This ring joins two stator stacks of a vacuum pump and lets vent air in between them. Heights are from its underside.
- Below: stator rims from Ø112 to Ø123.9. Two Ø3 dowels on radius 59, opposite each other, stand 3 proud.
- Inside: a disc Ø103 spins with its top face at 1.25, and gas must flow over its edge. Blades Ø103 spin from 8 to 11.
- Above: a sheet stator's rim, Ø108.9, rests at 12. The next ring's skirt, bore Ø109, reaches down to 10.8.
- Around: a housing bore of Ø124 up to 13, then Ø112.
- Vent air arrives through the housing at 9.5, a quarter turn from the dowels, already metered by a 0.8 mm hole.

The stack is clamped lightly from above by an O-ring. High vacuum, bare clean metal. Plan for 1,500 a year.

It must carry the clamp load from a small rim above to a larger one below, and spread the air. A turned 6061-T6 ring does both, with parallel faces.

The lower flange is Ø123.9 and 6.5 high. The body above is Ø111.9, which leaves a channel about 6 wide inside the housing. Air runs round it to two Ø2 holes at height 8.3, on opposite sides. Their 6.3 mm² is over ten times the metering hole, so they don't throttle the flow.

A spigot of Ø108.9 × 1.5 centres the next ring. The bore is Ø104, 0.5 from the blade tips, but opens to Ø112 over the lowest 4 so that gas can pass the disc's edge. That leaves a web 2.5 thick to carry the load outward. Two blind holes, Ø3.1 × 3.3, clear the dowels.

The model, in CadQuery:

```python
"""Vent ring. Z is the pump's height: the ring's underside is at z = 97."""

from math import cos, radians, sin
import cadquery as cq

PLAY = 0.1
CORNERS = (45, 135, 225, 315)
VENT_ANGLE = -45
STACK_D = 112
BORE_D = 124
SPACER_ID = 104
NEST_D = 109
NEST_H = 1.5
SPIGOT_TOP = 73
DRAG_PITCH = 8
DRAG_STAGES = 3
OUTLET_Z = 109
DRAG_TOP = SPIGOT_TOP + DRAG_STAGES * DRAG_PITCH
BLEED_D = 2
BLEED_Z = 105.3
DOWEL_POCKET = 3.1
DOWEL_R = 59
DOWEL_DEPTH = 3
VENT_RING_OUT = [(BORE_D - PLAY, DRAG_TOP), (BORE_D - PLAY, DRAG_TOP + 6.5 - 0.3),
                 (BORE_D - PLAY - 2 * 0.3, DRAG_TOP + 6.5), (STACK_D - PLAY, DRAG_TOP + 6.5),
                 (STACK_D - PLAY, OUTLET_Z - NEST_H), (NEST_D - PLAY, OUTLET_Z - NEST_H), (NEST_D - PLAY, OUTLET_Z)]
VENT_RING_IN = [(STACK_D, DRAG_TOP), (STACK_D, DRAG_TOP + 4), (SPACER_ID, DRAG_TOP + 4), (SPACER_ID, OUTLET_Z)]


def polar(r, angle):
    return r * cos(radians(angle)), r * sin(radians(angle))


DOWEL_POCKETS = [polar(DOWEL_R, angle - VENT_ANGLE) for angle in CORNERS[::2]]


def turned(outside, inside):
    """Revolves an outline."""
    outline = outside + inside[::-1]
    return (
        cq.Workplane("XZ")
        .polyline([(d / 2, z) for d, z in outline])
        .close()
        .revolve(360, (0, 0, 0), (0, 1, 0))
    )


bleeds = (
    cq.Workplane("YZ", origin=(0, 0, BLEED_Z))
    .circle(BLEED_D / 2)
    .extrude(STACK_D / 2, both=True)
)
pockets = (
    cq.Workplane("XY", origin=(0, 0, DRAG_TOP))
    .pushPoints(DOWEL_POCKETS)
    .circle(DOWEL_POCKET / 2)
    .extrude(DOWEL_DEPTH + 0.3)
)

result = turned(VENT_RING_OUT, VENT_RING_IN).cut(bleeds).cut(pockets)
```
